Background: a checkweigher's infeed and outfeed conveyors must be set exactly level with the weighing belt between them. Each stands on a support on the machine's 3 mm stainless deck.

Datum: deck surface, below the middle of the conveyor's hole pattern.

- Conveyor floor: 3 mm sheet, underside 70 mm above the deck, with four 6.6 mm holes at 130 mm along the belt and 180 mm across
- Height adjustable by 2.5 mm up and down at each hole, then locked
- Spanner access above and below the conveyor floor
- Load: conveyor of about 7 kg and a leaning hand, 300 N together
- The deck is flat for 164 mm either side of the datum, across the belt
- Rinsed daily; water must not stay inside
- Quantity: 120 a year

The conveyor needs four firm points with threads pointing up, so the support is a low bridge of 3 mm stainless 304: laser-cut, bent twice and welded to the deck by its feet.

Its top lies 54 mm above the deck, 16 mm under the conveyor. That takes an M6 nut of 5.2 mm and a thin spanner, and leaves travel for levelling. Four 6 mm holes at 130 x 180 mm take clinched studs, each with a nut under and over the conveyor floor.

The bridge is 233 mm wide, so its walls stand 25 mm outside the studs. A hand that leans on one edge puts nearly the whole 300 N on the two studs of that side. On that lever it gives 300 x 25 = 7,500 N·mm on a section 160 mm long and 3 mm thick, or 31 MPa, far below the 210 MPa or so at which 304 yields. Both ends stay open, so water runs out and the brake needs only two bends.

The part in FreeCAD (millimetres):

```python
"""Pedestal."""

import FreeCAD as App
import Part
from FreeCAD import Vector

THICK = 3
TUBE_D = 50
HOOP_Z = 450
BASE_Z = HOOP_Z + TUBE_D / 2
DECK_Z = BASE_Z + THICK
CRADLE_FEET = (65, 90)
LEVEL_GAP = 16
CELL = (150, 25, 40)
PLATE_T = 8
SPACER_T = 6
SADDLE_T = 10
CELL_Z = DECK_Z + PLATE_T + SPACER_T
CRADLE_Z = CELL_Z + CELL[2] + SPACER_T + SADDLE_T


def block(x, y, z, r):
    """Block standing on z = 0, its two top edges along x rounded."""
    box = Part.makeBox(x, y, z, Vector(-x / 2, -y / 2, 0))
    edges = [
        e
        for e in box.Edges
        if e.BoundBox.ZMin > z - 0.01 and e.BoundBox.XLength > x - 0.01
    ]
    return box.makeFillet(r, edges)


y, top = CRADLE_FEET[1] + 25, CRADLE_Z - LEVEL_GAP - DECK_Z - THICK / 2
length = 2 * (CRADLE_FEET[0] + 15)

holes = [
    Part.makeCylinder(3, top + THICK, Vector(sx * CRADLE_FEET[0], sy * CRADLE_FEET[1], 0))
    for sx in (-1, 1)
    for sy in (-1, 1)
]

result = (
    block(length, 2 * y + THICK, top + THICK / 2, 2 * THICK)
    .cut(block(length, 2 * y - THICK, top - THICK / 2, THICK))
    .cut(holes)
    .removeSplitter()
)
Part.show(result)
```
